On the outside of a robot's lower arm, a welding cable has to run straight for about 300 mm, above a thicker harness that lies on the casting. Design what carries it.

The casting offers two machined ledges in one plane. Each is 54 mm long, and they reach from 16.5 to 28 mm either side of the centre line. They have M5 threads, 10 deep, 21 mm either side of the centre line and 19 above and below the middle. The harness runs between the ledges, and its own clamps come within 20 mm of their plane.

The cable is held on the centre line by three clamps, in the middle and 137 mm above and below it. Each clamp is 20 mm wide and has two M4 screws, 34 apart. Allow 50 N at an end clamp, in any direction. The arm swings quickly and spatter falls on it. We build 300 arms a year.

Support is only in the middle, so this is a beam that overhangs at both ends. A flat bar does it. I use 6 mm S235, 300 mm long and 46 wide, laser-cut and powder coated.

The end clamp sits 118 mm beyond the M5 screws. 50 N there gives 5,900 N mm over 45 × 6² / 6 = 270 mm³ beside their holes, or 22 MPa, and the end moves 0.16 mm. A folded channel would be lighter, but its flanges would come down toward the harness clamps.

Over the ledges the bar widens to 56 mm for 54 mm of its length. That covers them fully and leaves 7 mm from the M5 holes' centres to the edge. The M5 heads clear the middle clamp by almost 5 mm.

The six M4 threads for the clamps are cut right through the 6 mm, so a cable can be changed without reaching behind for nuts.

The cable leaves the bar 3 mm beyond each end clamp, and flexes there whenever the arm moves. A corner left sharp by the laser would wear through its sheath, so the edge under the cable is rounded to 2 mm at both ends before the bar is coated.

The model, in build123d:

```python
"""Cable rail."""

import math
from dataclasses import dataclass
from build123d import *

STOCK = 3
LEAD = 0.5
COARSE = {3: 0.5, 4: 0.7, 5: 0.8, 6: 1, 8: 1.25, 10: 1.5, 12: 1.75}
CLEAR = {3: 3.4, 4: 4.5, 5: 5.5, 6: 6.6, 8: 9, 10: 11, 12: 13.5}
CENTRE = ((0, 0),)
WAYS = {"+X": (1, 0, 0), "-X": (-1, 0, 0), "+Y": (0, 1, 0), "-Y": (0, -1, 0), "+Z": (0, 0, 1), "-Z": (0, 0, -1)}


def facing(way, x=0.0, y=0.0, z=0.0):
    """The plane through a point that looks that way. Its own x is the part's x, or its y if it looks along x."""
    return Plane((x, y, z), x_dir=(0, 1, 0) if "X" in way else (1, 0, 0), z_dir=WAYS[way])


def grid(us, vs):
    return tuple((u, v) for u in us for v in vs)


@dataclass(frozen=True)
class Seat:
    """A round machined face or bore: from stock above the plane to depth below it, outside inner. cored: what is open already."""

    plane: Plane
    d: float
    depth: float = 0
    stock: float = STOCK + 1
    inner: float = 0
    cored: float = 0
    fit: bool = False
    points: tuple = CENTRE


@dataclass(frozen=True)
class Pocket:
    """A machined flat or pocket inside corners (u, v, radius), moved out by grow."""

    plane: Plane
    corners: tuple
    depth: float = 0
    stock: float = STOCK + 1
    grow: float = 0


@dataclass(frozen=True)
class Holes:
    """Drilled holes. pitch: tapped to depth. sink: a counterbore (d, depth). cone: a countersink. flat: no drill point. stock: what stands above the plane."""

    plane: Plane
    points: tuple
    d: float
    depth: float
    pitch: float = 0
    through: bool = False
    sink: tuple = ()
    ream: bool = False
    flat: bool = False
    stock: float = 0
    cone: float = 0


def tapped(plane, points, size, depth, through=False, pitch=0, **more):
    return Holes(plane, points, size, depth, pitch or COARSE[size], through, **more)


NARROW_SPAN = 34
RAIL_T = 6
RAIL_W = 40
RAIL_L = 300
RAIL_CLAMPS = (-137, 0, 137)
RAIL_BOLTS = grid((-21, 21), (-19, 19))


def outline(corners, grow=0.0):
    """A flat outline through corners (u, v) or (u, v, radius), moved out by grow."""
    points = [Vector(*c[:2]) for c in corners]
    sense = math.copysign(1, sum(a.cross(b).Z for a, b in zip(points, points[1:] + points[:1])))
    bends = []
    for k, corner in enumerate(corners):
        a, b = (points[k] - points[k - 1]).normalized(), (points[(k + 1) % len(points)] - points[k]).normalized()
        turn = math.atan2(a.cross(b).Z, a.dot(b))
        out = (Vector(a.Y, -a.X) + Vector(b.Y, -b.X)).normalized() * sense
        at = points[k] + out * (grow / math.cos(turn / 2))
        r = max(corner[2] + grow * sense * math.copysign(1, turn), 1) if len(corner) > 2 else 0
        reach = r * abs(math.tan(turn / 2))
        bends.append((at - a * reach, at + (b - a) * (r * math.tan(abs(turn) / 4) / (2 * math.cos(turn / 2))), at + b * reach))
    edges = []
    for before, bend in zip(bends[-1:] + bends, bends):
        edges.append(Edge.make_line(before[2], bend[0]))
        if (bend[0] - bend[2]).length > 1e-6:
            edges.append(Edge.make_three_point_arc(*bend))
    face = Face(Wire(edges))
    return face if face.normal_at().Z > 0 else -face


def prism(plane, corners, height, grow=0.0, taper=0.0, edge=0.0):
    """An outline drawn out of its plane, with draft, and rounded at its far end."""
    with BuildPart() as part:
        extrude(plane * outline(corners, grow), height, plane.z_dir, taper=taper)
        if edge:
            fillet(part.faces().filter_by(plane).sort_by(Axis(plane.origin, plane.z_dir))[-1].edges(), edge)
    return part.part


def turned(profile, plane=Plane.XY):
    """A solid of revolution about the plane's normal. profile: (diameter, height) or (diameter, height, radius)."""
    face = Plane.XZ * outline([(p[0] / 2, *p[1:]) for p in profile])
    return plane * Solid.revolve(face, 360, Axis.Z)


def at_points(plane, points):
    return [plane.shift_origin(plane.from_local_coords(Vector(u, v))) for u, v in points]


def drill_depths(holes):
    """How deep the full size goes, the drill's size, and how deep its shoulder goes."""
    if holes.pitch:
        core = round(holes.d - holes.pitch + 0.01, 1)
        return (holes.depth + 2 * holes.pitch, core, holes.depth + 4 * holes.pitch) if holes.through else (holes.depth, core, holes.depth + 3 * holes.pitch)
    if holes.ream:
        return (holes.depth + 1, holes.d - 0.2, holes.depth + 2) if holes.through else (holes.depth, holes.d - 0.2, holes.depth + 1.5)
    return holes.depth + holes.through, holes.d, holes.depth + holes.through


def cutter(feature):
    """What a machined feature takes away."""
    if isinstance(feature, Pocket):
        return [prism(feature.plane.offset(-feature.depth), feature.corners, feature.depth + feature.stock, feature.grow)]
    if isinstance(feature, Seat):
        d, top = feature.d, feature.stock
        wall = [(d, -LEAD), (d + 2 * LEAD, 0)] + ([(d + 2 * LEAD, top)] if top else []) if feature.fit else [(d, top)]
        profile = [(feature.inner, -feature.depth), (d, -feature.depth), *wall, (feature.inner, top)]
    else:
        full, drill, shoulder = drill_depths(feature)
        profile = [(0, -shoulder - (0.3 * drill if drill <= 25 and not feature.flat else 0)), (drill, -shoulder)]
        profile += [(drill, -full), (feature.d, -full)] if drill < feature.d else []
        if feature.sink:
            profile += [(feature.d, -feature.sink[1]), (feature.sink[0], -feature.sink[1]), (feature.sink[0], feature.stock)]
        elif feature.cone:
            profile += [(feature.d, (feature.d - feature.cone) / 2), (feature.cone, 0)]
        else:
            profile += [(feature.d, feature.stock)]
        profile += [(0, feature.stock)]
    return [turned(profile, plane) for plane in at_points(feature.plane, feature.points)]


def machine(cuts):
    """Cuts flats, then seats, then holes out of the part that is being built."""
    for kind in (Pocket, Seat, Holes):
        if tools := [tool for feature in cuts.values() if isinstance(feature, kind) for tool in cutter(feature)]:
            add(tools, mode=Mode.SUBTRACT)


RAIL_CLAMP_BOLTS = grid((-NARROW_SPAN / 2, NARROW_SPAN / 2), RAIL_CLAMPS)
RAIL_TAPS = {"Clamp holes": tapped(facing("+Z", z=RAIL_T), RAIL_CLAMP_BOLTS, 4, RAIL_T, True)}

with BuildPart() as rail:
    with BuildSketch() as plan:
        Rectangle(RAIL_W + 6, RAIL_L)
        Rectangle(RAIL_W + 16, 54)
        fillet(plan.vertices().sort_by(Axis.Y)[2:-2], 2)  # all but the corners of the two ends
        with Locations(*RAIL_BOLTS):
            Circle(CLEAR[5] / 2, mode=Mode.SUBTRACT)
    extrude(amount=RAIL_T)
    for end in (0, -1):  # the corners of each end, and the edge that the cable flexes over
        fillet(rail.edges().group_by(Axis.Y)[end].sort_by(Axis.Z)[1:], 2)
    machine(RAIL_TAPS)

result = rail.part
```
